- Shaft of a small direct-drive motor that steadies a drone's camera. The camera's wires pass through it.
- z is measured along the axis from the back of the motor.
- Two 4 x 7 x 2.5 mm ball bearings: the rear one starts at z 0.6, the front one ends at z 6.8. Their inner rings are 5.1 mm across.
- The rotor's bell has a 3.98 mm bore from z 6.8 to 9.0 and must be gripped.
- The shaft must not pull out forward through the bearings.
- Inside: a sleeve, 2.6 mm outside, round a 1.9 mm bundle of wires.
- Bending: 40 N mm from the camera's weight at full climb.
- 180,000 a year, running slowly to and fro.

Wires inside and bearings outside leave little between them. The bore is 2.7 mm for the sleeve and the outside 4 mm for the bearings, so the wall is 0.65 mm. It is enough: 40 N mm x 2 mm / 10 mm⁴ = 8 MPa.

A 5 mm flange, 0.6 mm thick, sits behind the rear bearing. It stops the shaft from pulling forward, and stays inside the 5.1 mm inner ring, so it cannot rub on the outer one. From there a plain 4 mm shank runs to z 9, flush with the bell, which it grips with 0.02 mm of interference. A 0.2 mm chamfer starts the bearings and the bell.

The shape is all round, so it is turned from stainless 420 bar, then hardened and ground for the bearings.

The model, in OpenSCAD:

```openscad
// Servo shaft.

$fn = 96;
eps = 0.01;

SERVO_L = 9.0;
MF74 = [4, 7, 2.5, 8.2, 0.6];
SERVO_BEARING = 0.6;
HOLLOW_D = MF74[0];
SHAFT_BORE = 2.7;
SERVO_SHAFT = [
    [0, 0],
    [2.5, 0],
    [2.5, SERVO_BEARING],
    [HOLLOW_D / 2, SERVO_BEARING],
    [HOLLOW_D / 2, SERVO_L - 0.2],
    [HOLLOW_D / 2 - 0.2, SERVO_L],
    [0, SERVO_L]
];

module shaft(profile, length, bore) {
    difference() {
        rotate_extrude()
            polygon(profile);
        translate([0, 0, -eps])
            cylinder(d = bore, h = length + 2 * eps);
    }
}

shaft(SERVO_SHAFT, SERVO_L, SHAFT_BORE);
```
